Front end of a brushless servo motor: it holds the front bearing and bolts the motor to a machine plate. Distances run rearwards from the mounting face; radii are from the shaft axis.
- Plate: 73 mm pilot bore, four M6 bolts on a 69.6 mm square, 86 mm square face.
- Housing: end face at 9 mm, bore 76 mm, sealed by a 73 x 1.5 O-ring.
- Four M4 tie screws at radius 42.5, at 61° and every 90°, arrive from the rear; tips at 2 mm.
- Bearing 6203 (17 x 40 x 12), front face at 3.5 mm, held by a 0.3 mm shim and a DIN 472 circlip, 40 x 1.75.
- Lip seal 17 x 30 x 5, from -4 to 1 mm. A shaft circlip, 24 mm over its eyes, is fitted from the front.
- Windings begin at 22 mm inside radius 28, and at 19 mm outside it.
- Loads: 310 N radial, 110 N forward, 3.8 N m.
- IP54; 20,000 a year.

Hub, ribs and spigot in one piece at 20,000 a year point to die casting, in A380. The casting is painted first and then turned from both sides, which leaves the pilot and mounting face bare and true.

The bearing sits against a 3 mm wide shoulder that clears its inner ring. Ahead of it a 27 mm throat lets the shaft circlip through and still stops the 30 mm seal. The hub's wall is 3.8 mm at the foot of the bearing seat. Draft thins it, so 1.9 mm remains outside the circlip groove. The floor is 4.5 mm thick, with six ribs round the hub.

The spigot's 73.6 mm groove leaves 1.2 mm for the 1.5 mm O-ring cord, a squeeze of 0.3 mm. Each tie screw gets 7 mm of thread in the flange. Between these bosses, pockets 6 mm deep core out the rim and leave 3 mm of metal. The housing's end covers them.

CAD program (CadQuery, mm):

```python
"""Front shield."""

from math import cos, radians, sin, tan
import cadquery as cq

FRAME = 86
FLANGE_T = 9
FLAT_W = 56
EDGE_R = 0.8
DRAFT, CORE_DRAFT, CAST_R = 1.5, 3, 1
FLANGE_R = 5
PILOT_D, PILOT_L = 73, 4
BOLT_SQUARE, BOLT_HOLE = 69.6, 6.5
BORE = 76
SPIGOT_D, SPIGOT_L, SPIGOT_BORE = BORE - 0.02, 5, 70.6  # the middle of g6
ORING_GROOVE_D = 73.6
ORING_GROOVE_W = 2
TIE_R = 42.5
TIE_ANGLE = 61
TIE_COUNT = 4
TIE_SINK_D = 8
LEAD_IN = 0.5
M4 = 4
FRONT_OD = 40
FRONT_W = 12
SEAL_OD = 30
SEAL_W = 5
FRONT_BEARING_AT = 3.5
BORE_CLIP_D, BORE_CLIP_T = 42.5, 1.75  # DIN 472
CLIP_PLAY = 0.1
SHIM_T = 0.3
BORE_CLIP_AT = FRONT_BEARING_AT + FRONT_W + SHIM_T
FRONT_FLOOR, FRONT_HUB_D, FRONT_HUB_END, FRONT_THROAT, FRONT_RELIEF = 0.5, 48, 20, 27, 34
RIB_COUNT, RIB_W, RIB_H = 6, 3, 6
RIM_W, POCKET_BORE, POCKET_DEPTH, POCKET_R = 1.6, BORE + 1.6, 6, 0.9


def half_section(*corners):
    """Outline (radius, z) of a round piece."""
    return cq.Workplane("XZ").polyline(corners).close()


def polar(radius, angle):
    return radius * cos(radians(angle)), radius * sin(radians(angle))


TIE_SPOTS = [polar(TIE_R, TIE_ANGLE + k * 360 / TIE_COUNT) for k in range(TIE_COUNT)]
BOLT_SPOTS = [(i * BOLT_SQUARE / 2, j * BOLT_SQUARE / 2) for i, j in ((1, 1), (-1, 1), (-1, -1), (1, -1))]


def spigot_section(face, way):
    """A spigot with its O-ring groove, standing on z = face and pointing along way."""
    r, groove, land = SPIGOT_D / 2, ORING_GROOVE_D / 2, (SPIGOT_L - ORING_GROOVE_W) / 2
    steps = [(0, 0), (r, 0), (r, land), (groove, land), (groove, SPIGOT_L - land), (r, SPIGOT_L - land),
             (r, SPIGOT_L - LEAD_IN), (r - LEAD_IN, SPIGOT_L), (0, SPIGOT_L)]
    return half_section(*[(radius, face + way * z) for radius, z in steps])


def shield_room(depth, hub_d, hub_h):
    """The cored room of a shield, from its floor at z = 0 up: round the bearing hub and between the ribs."""
    slope = tan(radians(CORE_DRAFT))
    floor_r = SPIGOT_BORE / 2 - depth * slope
    side = [(RIB_W, -1), (RIB_W, -0.1), (RIB_W / 2, -0.1), (RIB_W / 2 - RIB_H * slope, RIB_H)]
    section = (
        cq.Sketch()
        .polygon([*side, *[(-y, z) for y, z in reversed(side)], side[0]])
        .vertices(cq.selectors.BoxSelector((-0.9 * RIB_W, -2, -1), (0.9 * RIB_W, RIB_H + 1, 1)))
        .fillet(CAST_R)
    )
    rib = (
        cq.Workplane("YZ", origin=(hub_d / 2 - 2, 0, 0))
        .placeSketch(section)
        .extrude((SPIGOT_D - hub_d) / 2)
    )
    room = (
        half_section((hub_d / 2, 0), (floor_r, 0), (SPIGOT_BORE / 2, depth), (SPIGOT_BORE / 2, depth + hub_h),
                     (0, depth + hub_h), (0, hub_h), (hub_d / 2 - hub_h * slope, hub_h))
        .revolve()
        .faces("<Z").edges().fillet(2 * CAST_R)
    )
    for k in range(RIB_COUNT):
        room = room.cut(rib.rotate((0, 0, 0), (0, 0, 1), (k + 0.5) * 360 / RIB_COUNT))
    return room


def rim_pockets(z, depth, boss_w, width):
    """Pockets that core out one side of a shield's rim under the end of the housing, beside a tie screw's boss"""
    height = FRAME / 2 - RIM_W
    side = (
        cq.Sketch()
        .push([(0, height / 2)]).rect(width, height)
        .reset().circle(POCKET_BORE / 2, mode="s")
        .push([TIE_SPOTS[0]]).rect(boss_w, FRAME, mode="s")
        .reset().vertices().fillet(POCKET_R)
    )
    return (
        cq.Workplane("XY", origin=(0, 0, z))
        .placeSketch(side)
        .extrude(-depth, taper=CORE_DRAFT)
        .faces("<Z").edges().fillet(LEAD_IN)
    )


seat, seal_end = FRONT_OD / 2, SEAL_W - PILOT_L
shield = (
    cq.Workplane("XY", origin=(0, 0, FLANGE_T))
    .placeSketch(cq.Sketch().rect(FRAME, FRAME).vertices().fillet(FLANGE_R))
    .extrude(-FLANGE_T, taper=DRAFT)
    .faces("<Z").edges().fillet(EDGE_R)
    .union(cq.Workplane("XY").circle(PILOT_D / 2).extrude(-PILOT_L))
    .faces("<Z").edges().chamfer(LEAD_IN)
)

pockets = rim_pockets(FLANGE_T, POCKET_DEPTH, TIE_SINK_D - 0.5, FLAT_W - 2)
for k in range(TIE_COUNT):
    shield = shield.cut(pockets.rotate((0, 0, 0), (0, 0, 1), k * 360 / TIE_COUNT))

room = shield_room(FLANGE_T + SPIGOT_L - FRONT_FLOOR, FRONT_HUB_D, FRONT_HUB_END - FRONT_FLOOR)
shield = (
    shield
    .union(spigot_section(FLANGE_T, 1).revolve())
    .union(cq.Workplane("XY").circle((FRONT_HUB_D + 1) / 2).extrude(FRONT_HUB_END))
    .cut(room.translate((0, 0, FRONT_FLOOR)))
)

# Seal seat, throat, relief for the inner ring, bearing seat and circlip groove
bore = half_section(
    (0, -PILOT_L), (SEAL_OD / 2 + LEAD_IN, -PILOT_L), (SEAL_OD / 2, LEAD_IN - PILOT_L), (SEAL_OD / 2, seal_end),
    (FRONT_THROAT / 2, seal_end), (FRONT_THROAT / 2, FRONT_BEARING_AT - LEAD_IN),
    (FRONT_RELIEF / 2, FRONT_BEARING_AT - LEAD_IN), (FRONT_RELIEF / 2, FRONT_BEARING_AT), (seat, FRONT_BEARING_AT),
    (seat, FRONT_HUB_END - LEAD_IN), (seat + LEAD_IN, FRONT_HUB_END), (0, FRONT_HUB_END),
).revolve()
clip_groove = (
    cq.Workplane("XY", origin=(0, 0, BORE_CLIP_AT - CLIP_PLAY))
    .circle(BORE_CLIP_D / 2)
    .extrude(BORE_CLIP_T + CLIP_PLAY)
)

result = (
    shield
    .cut(bore)
    .cut(clip_groove)
    .pushPoints(BOLT_SPOTS).hole(BOLT_HOLE)
    .pushPoints(TIE_SPOTS).hole(M4)
)
```
